Staff must be able to hit a robot's emergency stop from above without tipping it. This part holds the button behind the neck. Distances are back from the robot's axis, heights from the floor.
- Button: for a 22.3 mm panel hole, head 40 mm, pressed straight down. Its contacts reach 46 mm below the panel and are 38 mm long fore and aft. Nut 29 mm.
- Button axis at 122 mm; the rear castors support the robot out to 168 mm.
- Panel face at 1,282 mm.
- Back shell: curved, 4 mm thick, about 88 mm back at 1,245 mm. Four 13 mm tapping screws of 2.9 mm come through it from inside, 24 mm each side, at 1,229 and 1,268 mm. Two leads come through a 16 mm hole at 1,244 mm.
- Load: a blow of 250 N on the button.
- In guests' view; no sharp corners. 50 a year.

A downward blow at 122 mm stays inside the castors' support, so it presses the robot onto the floor. The pod only has to carry it to the shell: 250 N × 34 mm, held by the upper screws 50 mm above the pod's lower edge, is 170 N, or 85 N a screw.

It is a hollow box, 64 mm wide and 64 mm high, ending 150 mm back, with 3 mm walls. Inside, 58 mm of height holds the 46 mm of contacts and leaves room for their leads. The side toward the robot is open and follows the shell's curve with a 0.2 mm gap, so the button's nut and contacts go in there before the pod is fitted.

Four 11 mm bosses stand square to the shell, each with a 2.3 mm pilot hole 11 mm deep. The screws bite 9 mm, and none shows outside.

Printing in nylon powder gives this fitted shape without a tool. Corners of 22 mm and rounded edges of 4 mm suit a part that people brush against; paint finishes it.

The part in CadQuery (millimetres):

```python
"""Stop pod."""

import math
from functools import cache
from itertools import accumulate
import cadquery as cq

PILOT = 2.3  # for a 2.9 tapping screw in plastic
PRINT_WALL = 3
SEAM = 0.2
SIDE_DRAFT = 6  # degrees of each half oval that lie past the side seam
MIDRIFF = (109.3, 88.6)  # the shell's depth to the front and to the back, from 1,070 to 1,212 mm up
TORSO = [(980, 115, 120, 100, 0.03), (1000, 113, 117, 97, 0.03), (1070, 106, *MIDRIFF, 0.04), (1120, 106, *MIDRIFF, 0.04), (1170, 110, *MIDRIFF, 0.04), (1212, 116, *MIDRIFF, 0.04),
         (1245, 131, 107, 88, 0.03), (1277, 144, 95, 83, 0.02), (1306, 141, 75, 73, 0), (1333, 114, 59, 60, 0), (1348, 81, 54, 55, 0), (1360, 57, 52, 53, 0), (1374, 52, 51, 52, 0)]
STOP_Y = 122
STOP_Z = 1282
STOP_HOLE = 22.3
POD_W = 64
POD_H = 64
POD_BACK = 150
POD_R = 22
POD_SCREWS = [(x, z) for z in (1229, 1268) for x in (-24, 24)]


def fair(rows, count):
    """Rows at even steps, on curves that pass through the given ones and never overshoot them."""
    steps = [max(abs(v - u) for u, v in zip(a, b)) for a, b in zip(rows, rows[1:])]
    rates = [[(v - u) / h for u, v in zip(a, b)] for a, b, h in zip(rows, rows[1:], steps)]
    slopes = [rates[0], *([2 * p * q / (p + q) if p * q > 0 else 0 for p, q in zip(a, b)] for a, b in zip(rates, rates[1:])), rates[-1]]
    starts, out = [0, *accumulate(steps)], []
    for s in (i * starts[-1] / (count - 1) for i in range(count)):
        k = max(j for j in range(len(steps)) if starts[j] <= s + 1e-9)
        t, h = (s - starts[k]) / steps[k], steps[k]
        out.append([(1 + 2 * t) * (1 - t) ** 2 * a + t * (1 - t) ** 2 * h * p + t * t * (3 - 2 * t) * b + t * t * (t - 1) * h * q
                    for a, b, p, q in zip(rows[k], rows[k + 1], slopes[k], slopes[k + 1])])
    return out


def centre(ring):
    return sum(ring, cq.Vector()) * (1 / len(ring))


def arch(row, side, count=19):
    """The front (side -1) or back (side 1) half of a row, run on past the side seam so that it has draft there."""
    z, half, front, back, full = row
    past = math.radians(SIDE_DRAFT)
    swell = lambda t: 1 + full * math.sin(2 * t) ** 2
    sunk = math.sin(past) * swell(past)
    a, b = half / math.cos(past) / swell(past), (front if side < 0 else back) / (1 - sunk)
    return [cq.Vector(a * math.cos(t) * swell(t), side * b * (math.sin(t) * swell(t) - sunk), z) for t in (math.pi * k / (count - 1) for k in range(count))]


def grown(rings, by):
    """The open rings moved along the surface's normal (outward if by is positive); the two end rings stay flat."""
    out, count, last = [], len(rings[0]), len(rings) - 1
    for i, ring in enumerate(rings):
        middle, moved = centre(ring), []
        for k in range(count):
            before, after = max(k - 1, 0), min(k + 1, count - 1)
            moved.append((ring[after] - ring[before]).cross(rings[min(i + 1, last)][k] - rings[max(i - 1, 0)][k]).normalized())
        if i == 0:
            outward = math.copysign(1, sum(n.dot(p - middle) for n, p in zip(moved, ring)))
        moved = [p + n * (outward * by) for p, n in zip(ring, moved)]
        if i in (0, last):
            axis, middle = (ring[0] - middle).cross(ring[count // 4] - middle).normalized(), centre(moved)
            moved = [p - axis * (p - middle).dot(axis) for p in moved]
        out.append(moved)
    return out


def lofted(rings):
    """A smooth solid through open rings of points, each shut by a straight line."""
    return cq.Solid.makeLoft([
        cq.Wire.assembleEdges([
            cq.Edge.makeSpline(ring, parameters=list(range(len(ring)))),
            cq.Edge.makeLine(ring[-1], ring[0]),
        ])
        for ring in rings
    ])


@cache
def torso_body(side, inset=0.0):
    return lofted(grown([arch(row, side) for row in fair(TORSO, 36)], -inset))


def on_torso(z, x=0):
    """The plane that touches the torso's back at x and z; its x lies level and its z points out."""
    body = torso_body(1)
    ray = cq.Edge.makeLine(cq.Vector(x, 0, z), cq.Vector(x, POD_BACK, z))
    hit = max(ray.intersect(body).Vertices(), key=lambda v: v.Y)
    point = hit.Center()
    normal = min(body.Faces(), key=lambda f: f.distance(hit)).normalAt(point)
    return cq.Plane(point, cq.Vector(0, 0, 1).cross(normal), normal)


seats = [on_torso(z, x) for x, z in POD_SCREWS]

pod = (
    cq.Workplane("XY", origin=(0, POD_BACK / 2, STOP_Z - POD_H))
    .rect(POD_W, POD_BACK)
    .extrude(POD_H)
    .edges("|Z")
    .fillet(POD_R)
    .faces("|Z")
    .edges()
    .fillet(PRINT_WALL + 1)
)

# the hollow leaves the screw bosses standing
hollow = (
    cq.Workplane("XY", origin=(0, POD_BACK / 2, STOP_Z - POD_H + PRINT_WALL))
    .rect(POD_W - 2 * PRINT_WALL, POD_BACK - 2 * PRINT_WALL)
    .extrude(POD_H - 2 * PRINT_WALL)
    .edges("|Z")
    .fillet(POD_R - PRINT_WALL)
)
for seat in seats:
    hollow = hollow.cut(cq.Workplane(seat).circle(5.5).extrude(14))

pod = pod.cut(hollow).cut(cq.Workplane(obj=torso_body(1, -SEAM)))
for seat in seats:
    pod = pod.cut(cq.Workplane(seat).circle(PILOT / 2).extrude(11))

stop_hole = cq.Workplane("XY", origin=(0, STOP_Y, STOP_Z)).circle(STOP_HOLE / 2).extrude(-2 * PRINT_WALL)
result = pod.cut(stop_hole)
```
